This hollow corner joins a robot's elbow drive to its forearm. Datum: z along the elbow axis, zero mid-gap at the drive; the forearm axis runs along +x at z = 70.

- Drive hub: Ø75, end face at z = 13; twelve M4 threads on Ø67, first 15° from a Ø4 dowel at +x. Rim Ø114 to Ø120 at z = 3; inside it the drive's fixed nose reaches z = 10.5.
- Forearm hub: Ø66, end face at x = 54; twelve M4 threads on Ø56, 15° from a Ø4 dowel on the side nearest the drive. Rim Ø75 to Ø80 at x = 62.
- Dowels stand out 3 mm.
- Cables need Ø48 and Ø32 openings, and an M4 post at radius 28.5, 30°.
- Rear cover: edge in side view (x, z) −70, 20; −4.5, 20; −0.2, 99.5; 70, 107. M3 screws at x = 49, z = 103.5, and at radius 56.5, z = 31, 135° and 225°. A Ø5 spigot on the cover, 1 mm long, surrounds the first.
- 200 N m peak, bending at the forearm; IP54; 500 yearly.

The piece turns a corner, changes from Ø120 to Ø80 and is hollow, so I cast it in A356 in a gravity die and mill only the interfaces. The general wall is 4.5 mm.

The two hubs load it differently. The drive's 200 N m arrives as twist, and a 6 mm wall under the screw heads is enough. At the forearm the same torque is bending, with 4 × 200 / (12 × 0.056) = 1.2 kN on the worst screw, so that wall is 11 mm. Each hub sits in a bore 2 mm deep that alone centres it. The dowels enter radial slots and only stop rotation.

Everything behind the cover's edge stays open, so both screw circles can be tightened from inside. A low wall, 3.5 thick and up to z = 37, backs the cover's skirt and carries its two threaded pads. The third thread sits on top of the forearm wall. There the rim is notched 32 mm wide, where the cover runs out to the joint.

CAD program (CadQuery, mm):

```python
"""Elbow housing."""

import math
import cadquery as cq

PITCH = {2.5: 0.45, 3: 0.5, 4: 0.7, 6: 1, 8: 0.5, 10: 1.5}  # M8 is a fine thread
CLEAR = {2.5: 2.9, 3: 3.4, 4: 4.5, 6: 6.6, 8: 9, 10: 11}
COUNTERBORE = {2.5: 5.4, 3: 6.2, 4: 8, 8: 14, 10: 18}
LEAD = 0.5  # lead-in chamfer
EDGE = 0.3  # broken edge
SLOT_PLAY, SLOT_TRAVEL = 0.02, 0.4  # a clocking dowel meets a radial slot, so the pilot alone centres: across and along it
SPOT = 1  # depth of spot faces in cast walls
PILOT = 2  # how far a link reaches over the hub that it is screwed to
CAP_SPIGOT, CAP_SEAT_W, SEAL_WASHER_T = (2, 1, 0.2), 11.113, 0.5  # the cap's register: over its screw's diameter, length, play; the flat that it stands on; the washer under that screw
SKIRT_SCREWS = (135, 225)
SKIRT_SCREW = 3
SKIRT_PAD = (8, 0.6)
BACK_WALL_T, RIM_NOTCH = 3.5, 32  # behind a cap's skirt, and under its tip
SKIRT_DRAFT = 0.75


class LARGE:
    """Base, shoulder and elbow joints."""
    radius, ring_w, mouth_d = 60, 6, 114
    hub_d, face_z, web, way_d = 75, -13, 6, 48  # output hub, and the wall of the link on it
    screw, screws, link_pcd, dowel = 4, 12, 67, 4


class ROOT:
    """The forearm tube's coupling in the elbow's port: a wrist's outside, but it bears a large joint's torque as bending."""
    radius, ring_w, mouth_d = 40, 4, 75
    hub_d, face_z, web, way_d = 66, -10, 11, 32
    screw, screws, link_pcd, dowel = 4, 12, 56, 4


class ELBOW:
    """The forearm's root: a large barrel with a small port, and no drive."""
    radius, port_radius, height, port = LARGE.radius, ROOT.radius, 70, 64  # barrel, side port, ring to port axis, axis to port ring
    back, crown, waist = (-56.5, 135), (-74, 134), 0.8  # the poles that draw back and crown out, and the slimming of the flanks
    seam = ((-70, 20), (-4.5, 20), (-0.2, 99.5), (70, 107))  # side view of the cap's edge
    seam_radii = (6, 20)
    wall, cap_floor, back_wall = 4.5, 2, 37
    light_screw, cap_screw, skirt_z = 3, 10, 31
    cap_seat, pad_r = 103.5, 56.5
    next = ROOT
    pilot_end = LARGE.web - LARGE.face_z + SPOT


ELBOW_POST_AT = (28.5, 30)
DOWEL_OUT = 3
CLIP_SCREW = (4, 8)

FLIP = cq.Location((0, 0, 0), (1, 0, 0), 180)


class Holes:
    """Holes of one kind: drill, flat, tap or slot, from level z along way (1 or -1)."""

    def __init__(self, kind, at, z, way, d, depth, through=False):
        self.kind, self.at, self.z, self.way = kind, at, z, way
        self.d, self.depth, self.through = d, depth, through


def port_of(s):
    """Where the next joint or tube sits in a housing's side port."""
    return cq.Location((s.port, 0, s.height), (0, 1, 0), 90)


def polar(r, angle):
    return r * math.cos(math.radians(angle)), r * math.sin(math.radians(angle))


def circle_of(pcd, count):
    """A bolt circle; it starts half a pitch from +x."""
    return [polar(pcd / 2, 180 / count + k * 360 / count) for k in range(count)]


def chamfered(outline):
    """Corners (diameter, z) or (diameter, z, chamfer) of a turned outline, as points (radius, z)."""
    corners, points = [cq.Vector(c[0] / 2, c[1], 0) for c in outline], []
    for k, corner in enumerate(corners):
        sides = (corners[k - 1], corners[(k + 1) % len(corners)])
        points += [corner + (side - corner).normalized() * outline[k][2] for side in sides] if len(outline[k]) > 2 else [corner]
    return [(p.x, p.y) for p in points]


def turned(outline, frame=cq.Location()):
    """Revolves an outline about the frame's z."""
    body = cq.Workplane("XZ").polyline(chamfered(outline)).close().revolve(360, (0, 0, 0), (0, 1, 0))
    return cq.Workplane(obj=body.val().moved(frame))


def dowel_slot(at, z, way, d, out=DOWEL_OUT):
    return Holes("slot", [at], z, way, d + SLOT_PLAY, out + LEAD)


def drilled(body, holes, frame=cq.Location()):
    """Cuts holes. A blind thread's tap drill goes two pitches further."""
    for h in holes:
        start = cq.Workplane(cq.Plane(frame)).workplane(offset=h.z).pushPoints(h.at)
        if h.kind == "slot":
            body = body.cut(start.slot2D(SLOT_TRAVEL + h.d, h.d).extrude(h.way * h.depth))
            continue
        body = body.cut(start.circle(h.d / 2).extrude(h.way * h.depth))
        if h.kind == "tap" and not h.through:
            body = body.cut(start.circle((h.d - PITCH[h.d]) / 2).extrude(h.way * (h.depth + 2 * PITCH[h.d])))
    return body


def socket_back(s):
    """The inner face of the wall that a link has on a joint's hub."""
    return s.face_z - s.web - SPOT


def socket_outline(s):
    """The room that a link leaves for a joint's output end: mouth, pilot and cable way."""
    mouth, floor, back = -s.ring_w / 2, s.face_z + PILOT, socket_back(s)
    return [(0, mouth + 1), (s.mouth_d + 2 * EDGE + 2, mouth + 1), (s.mouth_d, mouth - EDGE), (s.mouth_d, floor), (s.hub_d, floor, LEAD), (s.hub_d, s.face_z),
            (s.way_d, s.face_z), (s.way_d, back - 0.5), (0, back - 0.5)]


def socket_holes(s):
    screws, seat = circle_of(s.link_pcd, s.screws), s.face_z - s.web
    return [Holes("drill", screws, s.face_z, -1, CLEAR[s.screw], s.web + SPOT, True),
            dowel_slot((s.link_pcd / 2, 0), s.face_z, -1, s.dowel),
            Holes("flat", screws, seat - SPOT, 1, COUNTERBORE[s.screw], SPOT)]


def blend_section(rows, t):
    """Points on the elliptic section of a blend at t, from 0 at the first row to 1 at the last; they run a little past y = 0."""
    shares = ((1 - t) ** 3, 3 * t * (1 - t) ** 2, 3 * t ** 2 * (1 - t), t ** 3)
    columns = zip(*[(*a, *b, half) for a, b, half in rows])
    ax, az, bx, bz, half = [sum(share * value for share, value in zip(shares, column)) for column in columns]
    middle = cq.Vector((ax + bx) / 2, 0, (az + bz) / 2)
    reach = cq.Vector((ax - bx) / 2, 0, (az - bz) / 2)
    angles = [math.radians(angle) for angle in range(-10, 191, 5)]
    return [middle + reach * math.cos(angle) + cq.Vector(0, half * math.sin(angle), 0) for angle in angles]


def blend(rows):
    """A smooth flank from the first round section to the last, drawn toward those between, and run on a little past both. A row: the section's two points (x, z) on y = 0, and its half width."""
    return cq.Face.makeSplineApprox([blend_section(rows, k / 40) for k in range(-4, 45)], tol=1e-3, minDeg=3, maxDeg=8)


def half_skin(s, bottom, end, inset=0.0):
    """The +y half of a housing with its cap: one blend from the ring round the corner to the port, above the level bottom and as far as x = end. With inset, the room inside a wall."""
    r, q = s.radius - inset, s.port_radius - inset
    throat = s.height - q
    flank = blend([((r, 0), (-r, 0), r),
                   ((r, throat / 2), (s.back[0] + inset, s.back[1] - inset), r - s.waist),
                   (((r + s.port) / 2, throat), (s.crown[0] + inset, s.crown[1] - inset), r - s.waist),
                   ((s.port, throat), (s.port, s.height + q), q)])
    block = cq.Workplane(origin=(end - 200, 0, bottom)).box(200, 100, 200, centered=False)
    inside = min(block.val().split(flank).Solids(), key=lambda solid: solid.Volume())
    return cq.Workplane(obj=inside)


def cap_side(s):
    """All that lies on the cap's side of the seam."""
    far = 200
    side = (cq.Workplane("XZ", origin=(0, far, 0))
            .polyline([(-far, s.seam[0][1]), *s.seam[1:], (far, s.seam[-1][1]), (far, far), (-far, far)]).close()
            .extrude(2 * far))
    for (x, z), radius in zip(s.seam[1:], s.seam_radii):
        side = side.edges("|Y").edges(cq.selectors.NearestToPointSelector((x, 0, z))).fillet(radius)
    return side


def port_wall(s):
    return s.port + socket_back(s.next)


def housing_room(s):
    """The cored hollow of a housing, between the floor over the drive's hub and the port's wall."""
    half = half_skin(s, s.pilot_end, port_wall(s), s.wall).faces(">X").edges("not %LINE").fillet(2.5)
    return half.mirror("XZ", union=True)


def skirt_pads(s):
    """The two pads that a cap's skirt is screwed to; z points outward."""
    return [cq.Location((0, 0, 0), (0, 0, 1), angle) * cq.Location((s.pad_r, 0, s.skirt_z), (0, 1, 0), 90 - SKIRT_DRAFT) for angle in SKIRT_SCREWS]


def cap_seat(s):
    """Where a cap's boss stands on top of the port's wall."""
    return port_wall(s) + (SPOT + s.next.web + PILOT) / 2, 0, s.cap_seat


def back_wall(s):
    """The floor over the drive's hub, and the low wall that backs the cap's skirt."""
    outside, foot = 2 * (s.pad_r - SKIRT_PAD[1]), s.seam[0][1] - 1
    inside = outside - 2 * BACK_WALL_T
    wall = turned([(0, foot), (outside, foot), (outside, s.back_wall), (inside, s.back_wall), (inside, s.pilot_end, 0.8), (0, s.pilot_end)])
    for pad in skirt_pads(s):
        wall = wall.union(cq.Workplane(cq.Plane(pad)).circle(SKIRT_PAD[0] / 2).extrude(-BACK_WALL_T / 2))
    return wall


def skirt_hole():
    return Holes("tap", [(0, 0)], 0, -1, SKIRT_SCREW, SKIRT_PAD[1] + BACK_WALL_T + 0.1, True)


def cap_seat_holes(s):
    (over, long, play), reach = CAP_SPIGOT, s.cap_screw - s.cap_floor - SEAL_WASHER_T
    return [Holes("flat", [(0, 0)], 0, -1, s.light_screw + over + play, long + EDGE), Holes("tap", [(0, 0)], -long - EDGE, -1, s.light_screw, thread_depth(s.light_screw, reach - long - EDGE))]


def cap_fixings(body, s):
    """The machined seat, register and threads for a cap"""
    seat = cap_seat(s)
    body = body.cut(cq.Workplane(origin=seat).box(s.next.web + 2 * PILOT, CAP_SEAT_W, s.wall, centered=(True, True, False)))
    body = drilled(body, cap_seat_holes(s), cq.Location(seat))
    for pad in skirt_pads(s):
        body = drilled(body, [skirt_hole()], pad)
    return body


def housing_casting(s):
    """The skin less the cap's side of the seam, hollowed; its two rings are faced."""
    return (half_skin(s, LARGE.ring_w / 2, s.port - s.next.ring_w / 2)
            .mirror("XZ", union=True)
            .cut(cap_side(s))
            .cut(housing_room(s))
            .union(back_wall(s)))


def rim_notch(body, s):
    """Where the cap runs out to the port's ring, the rim under it ends square"""
    corner = (s.port + s.next.face_z + PILOT, 0, s.height)
    return body.cut(cq.Workplane(origin=corner).box(s.port, RIM_NOTCH, s.port_radius, centered=(False, True, False)))


def elbow_post_holes():
    at = [polar(*ELBOW_POST_AT)]
    return [Holes("flat", at, ELBOW.pilot_end, -1, COUNTERBORE[4] + 0.5, SPOT), Holes("tap", at, -LARGE.face_z, 1, CLIP_SCREW[0], LARGE.web + SPOT, True)]


def thread_depth(d, reach):
    """A blind thread ends two pitches past its screw's tip."""
    return round(reach + 2 * PITCH[d], 1)


housing = housing_casting(ELBOW)
for s, frame in ((LARGE, FLIP), (ROOT, port_of(ELBOW))):
    housing = housing.cut(turned(socket_outline(s), frame))
    housing = drilled(housing, socket_holes(s), frame)
housing = drilled(housing, elbow_post_holes())
housing = rim_notch(housing, ELBOW)
housing = cap_fixings(housing, ELBOW)

result = housing
```
